The head of a water monitor pans by a worm that travels round this fixed wheel. Heights count from the worm's axis, which passes 51.15 mm from the pan axis; the hardened steel worm has one right-hand start, module 1.5 and an 18 mm pitch diameter, and one turn must pan the head by 1/56 turn. The wheel stands in a fixed housing with an 80.1 mm bore, from −17 to −7 mm, whose wall can be reached from outside. A 64 mm spigot turns inside the wheel. Above 5.5 mm the head's parts sweep round, but two end-of-travel markers must stand up to 8 mm, on a 36.5 mm radius, 75° to either side of straight ahead. The drive gives 20 N m, with peaks of 36 N m, in grease. Fifty wheels a year are enough.

The worm is hardened steel, so the wheel is phosphor bronze, which runs well against it. One start and 1/56 turn mean 56 teeth.

Below the 10 mm tooth ring a skirt, 80 mm across and 12 mm long, drops into the housing. Four M4 screws enter it through the housing's wall. At 36 N m each sees 36 / 0.040 / 4 = 225 N. The 65 mm bore clears the turning spigot by 0.5 mm all round.

A plain spur-like rim would touch the worm at a point. I turn a throat into the rim, hob the teeth, then shave the flanks to the worm's shape, which gives a line of contact about 5 mm long.

Two reamed holes take 5 mm steel pins that stand 3 mm above the teeth. They serve as switch targets and as hard stops.

The model, in CadQuery:

```python
"""Worm wheel. Its origin lies on the pan axis at the skirt's lower end, 17 mm below the worm's axis; z points up and x straight ahead."""

from math import acos, asin, atan, cos, degrees, pi, radians, sin, sqrt, tan
import cadquery as cq

PRESS = 0.02
BREAK = 0.5  # the chamfer on a corner of a section
DOWEL_D = 5
WORM_MODULE = 1.5
WORM_D = 18
WHEEL_TEETH = 56
WHEEL_FACE = 10
WHEEL_BACKLASH, WHEEL_HOLLOW = 0.04, 0.14  # as hobbed, and what is then shaved out of each flank
WORM_ANGLE = degrees(asin(WORM_MODULE / WORM_D))
WORM_LEAD = pi * WORM_MODULE / cos(radians(WORM_ANGLE))
WORM_CENTRES = (WORM_D + WHEEL_TEETH * WORM_LEAD / pi) / 2
WHEEL_BORE = 65
SKIRT_D = 80
SKIRT_L = 12
SKIRT_SCREW = 3.5
LIMIT_R, LIMIT_ANGLE, STOP_GROOVE, STOP_PIN_L = 36.5, 75, 3, 14


def polar(r, angle):
    return (r * cos(radians(angle)), r * sin(radians(angle)))


def gear_wire(module, teeth, backlash, helix=0, addendum=1):
    """The outline of an involute gear of 20 degrees with a tooth on +x; the addendum counts in modules.
    Its base circle must lie inside its root circle."""
    pressure = atan(tan(radians(20)) / cos(radians(helix)))
    pitch_r = module * teeth / 2 / cos(radians(helix))
    base_r, root_r, tip_r = pitch_r * cos(pressure), pitch_r - 1.25 * module, pitch_r + addendum * module
    involute = lambda angle: tan(angle) - angle
    half = lambda r: degrees(pi / 2 / teeth - backlash / 2 / pitch_r + involute(pressure) - involute(acos(base_r / r)))
    point = lambda r, angle: cq.Vector(*polar(r, angle))
    radii = [root_r + (tip_r - root_r) * k / 4 for k in range(5)]
    edges = []
    for k in range(teeth):
        a, b = 360 * k / teeth, 360 * (k + 1) / teeth
        edges += [
            cq.Edge.makeSpline([point(r, a - half(r)) for r in radii]),
            cq.Edge.makeThreePointArc(point(tip_r, a - half(tip_r)), point(tip_r, a), point(tip_r, a + half(tip_r))),
            cq.Edge.makeSpline([point(r, a + half(r)) for r in radii]),
            cq.Edge.makeThreePointArc(point(root_r, a + half(root_r)), point(root_r, (a + b) / 2), point(root_r, b - half(root_r))),
        ]
    return cq.Wire.assembleEdges(edges)


SKIRT_SCREWS = (45, 135, 225, 315)
WHEEL_R, THROAT_R = WORM_CENTRES - WORM_D / 2, WORM_D / 2 - WORM_MODULE
WHEEL_TIP_R = WHEEL_R + 1.25 * WORM_MODULE
WHEEL_MID, WHEEL_TOP = SKIRT_L + WHEEL_FACE / 2, SKIRT_L + WHEEL_FACE
WORM_WHEEL_SECTION = [
    (WHEEL_BORE / 2, BREAK),
    (WHEEL_BORE / 2 + BREAK, 0),
    (SKIRT_D / 2 - BREAK, 0),
    (SKIRT_D / 2, BREAK),
    (SKIRT_D / 2, SKIRT_L),
    (WHEEL_TIP_R, SKIRT_L),
    (WHEEL_TIP_R, WHEEL_TOP),
    (WHEEL_BORE / 2 + BREAK, WHEEL_TOP),
    (WHEEL_BORE / 2, WHEEL_TOP - BREAK),
]
STOP_PINS = [polar(LIMIT_R, s * LIMIT_ANGLE) for s in (-1, 1)]


def flank_hollow(z):
    """How deep the worm's own shape is shaved into a hobbed flank, at z from the middle of the teeth."""
    return max(0, WHEEL_HOLLOW - (WORM_D / 2 - sqrt(WORM_D ** 2 / 4 - z ** 2)) * tan(radians(20)))


def wheel_twist(z):
    return degrees(z * tan(radians(WORM_ANGLE)) / WHEEL_R)


def throated_wheel():
    """Its flanks fit the worm along a line of 5 mm: 310 MPa at the drive's 20 N m, and 420 at its peaks of 36."""
    # The teeth are hobbed straight through before they are shaved, so their roots don't follow the throat
    levels = [WHEEL_FACE * k / 8 for k in range(-4, 5)]
    sections = [
        gear_wire(WORM_MODULE, WHEEL_TEETH, WHEEL_BACKLASH + 2 * flank_hollow(z), WORM_ANGLE, 1.4).moved(
            cq.Location(cq.Vector(0, 0, WHEEL_MID + z), cq.Vector(0, 0, 1), wheel_twist(z))
        )
        for z in levels
    ]
    skirt = cq.Workplane("XY").circle((SKIRT_D + 0.2) / 2).extrude(SKIRT_L)
    teeth = cq.Workplane(obj=cq.Solid.makeLoft(sections)).union(skirt)
    throat = cq.Workplane("XZ").moveTo(WORM_CENTRES, WHEEL_MID).circle(THROAT_R).revolve(360, (0, 0, 0), (0, 1, 0))
    pins = (
        cq.Workplane("XY", origin=(0, 0, WHEEL_TOP))
        .pushPoints(STOP_PINS)
        .circle((DOWEL_D - PRESS) / 2)
        .extrude(-(STOP_PIN_L - STOP_GROOVE))
    )
    return (
        cq.Workplane("XZ")
        .polyline(WORM_WHEEL_SECTION)
        .close()
        .revolve(360, (0, 0, 0), (0, 1, 0))
        .cut(throat)
        .intersect(teeth)
        .cut(pins)
    )


wheel = throated_wheel()
screw = cq.Workplane("YZ", origin=(SKIRT_D / 2, 0, SKIRT_SCREW)).circle(4 / 2).extrude(-9)
for angle in SKIRT_SCREWS:
    wheel = wheel.cut(screw.rotate((0, 0, 0), (0, 0, 1), angle))

result = wheel
```
